- Gives a thin-walled coolant header a strong thread, into which a removable pipe is screwed.
- Datum: the header's top face. The wall is 3 mm stainless 316, with a 53 mm hole where the boss goes.
- The pipe has a G1 1/2 male thread, 14 mm long, under a 54 mm shoulder. The shoulder must rest 11 mm above the datum, which puts the pipe's end flush with the wall's inside.
- A filter housing stands round it on the same face, 64 mm in bore at its foot, and is welded on afterwards.
- Load: 2.2 bar from below with the housing open, about 400 N upward on the pipe, plus the tightening torque.
- Treated water up to 50 °C.
- Two to a unit, so 1,000 a year.

Three millimetres of wall would hold little more than one turn of a 2.3 mm pitch thread. The boss gives the full 14 mm: 11 mm above the header and 3 mm within its wall.

It is turned and threaded from 316 hollow bar, which leaves little to bore out, and is welded to the header.

The outside is 56 mm, so 4.1 mm of metal stays round the thread, and 4 mm of gap remains to the housing's foot. The top face, 55 mm inside its chamfer, carries the pipe's whole shoulder.

Below, a 52.8 mm neck drops into the header's hole. It centres the boss for welding without a jig, and the flange above it covers the edge of the hole and sets the height. The neck ends flush with the inside of the wall, so nothing stands into the header.

The model, in CadQuery:

```python
"""Pipe boss."""

import cadquery as cq

G_BIG = 47.8
G_BIG_L = 14
BOSS_H = 11
BOSS_NECK = 53
WELD_PLAY = 0.2


def turned(*profile):
    """A solid of revolution about z from (diameter, z) corners."""
    return (
        cq.Workplane("XZ")
        .polyline([(d / 2, z) for d, z in profile])
        .close()
        .revolve(360, (0, 0), (0, 1))
    )


d = 56
height = BOSS_H
neck = BOSS_NECK
length = G_BIG_L
thread = G_BIG

neck -= WELD_PLAY

result = turned(
    (thread, height - length),
    (neck, height - length),
    (neck, 0),
    (d, 0),
    (d, height - 0.5),
    (d - 1, height),
    (thread, height),
)
```
